Two hand levers on a crawler's console shift its gearbox through push-pull cables, and both use this part as their lower half. It turns on a 10 mm shoulder screw, 16 mm long, set 27 mm below the console's top face. Upward it passes a slot 17 mm wide and carries a 12 mm round rod that starts above the console. Downward it moves a cable on a 5 mm pin: one lever must give 96 mm, within 2 mm, over 51° of swing about the upright, the other 32 mm over 17° from the upright. There are 180 mm free below the pivot. A hand pushes with up to 150 N, 175 mm above the pivot. Make 800 a year.

The cable's stroke sets the arm. At 110 mm, a swing from 26° on one side to 25° on the other moves the pin 110 × (sin 26° + sin 25°) = 94.7 mm, and 17° moves it 32 mm. So one part suits both levers.

It is flat, so it is laser-cut from 15 mm S355. That leaves 1 mm on each side in the slot and 1 mm of play along the shoulder screw. The pivot hole is reamed to 10.1 mm. The hole for the cable's pin is too narrow for the laser in so thick a plate, so it is drilled. It is drilled to 5.1 mm, as 5 mm, the pin's own size, would leave the pin no room to turn once the hole is plated.

Above the pivot it is a bar 16 mm wide and 42 mm high. Its end stands 15 mm above the console, where the rod can be welded on. The hand's 150 N bends the bar with 25 N m just above the pivot, or 39 MPa.

Below, the arm tapers from 22 mm round the pivot to 16 mm round the cable's pin. Zinc plating protects it where paint would rub off. It is plated after the rod is welded on, as welding would burn the zinc off and give harmful fumes.

CAD program (FreeCAD, mm):

```python
"""Long lever hub, drawn from the middle of its pivot: Y runs up the lever, Z along the pivot's screw."""

import FreeCAD as App
import Part
from FreeCAD import Vector
from math import acos, cos, degrees, radians, sin


def polar(start, length, angle):
    return Vector(start[0] + length * cos(radians(angle)), start[1] + length * sin(radians(angle)), -LEVER_T / 2)


LEVER_T = 15
LEVER_W = 16
LEVER_TAB = 42
LEVER_ARM = 110
LEVER_PIN = 10
HUB_R = 11
END_R = 8

holes = [(5.1, -LEVER_ARM)]  # the cable's 5 mm pin still turns in it once it is plated

# The arm: a band round the pivot and the cable's end, with straight tangent sides
pivot = (0, 0)
end = (0, -LEVER_ARM)
spread = degrees(acos((HUB_R - END_R) / LEVER_ARM))
right = -90 + spread
left = -90 - spread

hub_right = polar(pivot, HUB_R, right)
hub_left = polar(pivot, HUB_R, left)
end_right = polar(end, END_R, right)
end_left = polar(end, END_R, left)

outline = Part.Wire([
    Part.Arc(hub_right, polar(pivot, HUB_R, 90), hub_left).toShape(),
    Part.LineSegment(hub_left, end_left).toShape(),
    Part.Arc(end_left, polar(end, END_R, -90), end_right).toShape(),
    Part.LineSegment(end_right, hub_right).toShape(),
])
hub = Part.Face(outline).extrude(Vector(0, 0, LEVER_T))

# The tab
tab = Part.makeBox(LEVER_W, LEVER_TAB, LEVER_T, Vector(-LEVER_W / 2, 0, -LEVER_T / 2))
hub = hub.fuse(tab).removeSplitter()

for d, high in [(LEVER_PIN + 0.1, 0), *holes]:
    hub = hub.cut(Part.makeCylinder(d / 2, 2 * LEVER_T, Vector(0, high, -LEVER_T)))

result = hub
Part.show(result)
```
